- Soft guard under the free end of a C-arm, which can come down on a patient.
- It is fixed to a contact mat, 291 x 160 mm with 24 mm corners, that opens at 20 N. Datum: the mat's lower face, its long mid-line, and the end next to the arm.
- The arm continues at that end, 1 mm away.
- On one long side a panel slides past, 95 mm from the mid-line; its screw heads reach to 92.25 mm. The other long side and the far end are free.
- After the mat opens, the arm runs on by an estimated 3.4 mm; the guard must give well beyond that.
- Bodies may also arrive from the side.
- Wiped with disinfectant. One per machine, 300 a year.

The bumper has to reach past the mat where a body can come from the side, and stay back where something slides by. It is a pad 325 x 186 mm and 34 mm thick. It overhangs the mat by 34 mm at the far end and 17 mm on the free side. On the panel's side it overhangs by only 9 mm, which puts its edge 89 mm from the mid-line. That leaves 6 mm to the panel and 3.25 mm to the screw heads. An overhang of 12 mm would leave the heads just 0.25 mm; if the foam swelled, they would brush it. Soft foam can't be moulded and glued on that closely either, so some pads would rub from the first day.

Squeezed to half its thickness it gives 17 mm, about five times the run-on.

Self-skinning foam is poured into a two-part mould and rises to fill it. Its closed skin can be wiped, where cut foam would soak. Both rims have a 16 mm radius, so hardly any flat edge is left to meet a patient.

The model, in CadQuery:

```python
"""End bumper, drawn where it sits on the machine, with z up.

The mat's lower face is z = -4 + 655 = 651, its long mid-line y = -470, and its end next to the arm x = -81.
The far end points to -x, and the panel slides past on the +y side.
"""

import cadquery as cq

ARC_Y = -470
ARC_END_X = -55
CHEEK = 25
BUMPER = 34
CONTACT = 4
MAST_X = ARC_END_X - CHEEK
END_X = -372
END_LOW = 655
END_HALF = 80

x0, x1 = END_X - 34, MAST_X - 1
y0, y1 = ARC_Y - END_HALF - 17, ARC_Y + END_HALF + 9

result = (
    cq.Workplane("XY", origin=((x0 + x1) / 2, (y0 + y1) / 2, END_LOW - CONTACT))
    .rect(x1 - x0, y1 - y0)
    .extrude(-BUMPER)
    .edges("|Z")
    .fillet(34)
    .faces("<Z or >Z")
    .edges()
    .fillet(BUMPER / 2 - 1)
)
```
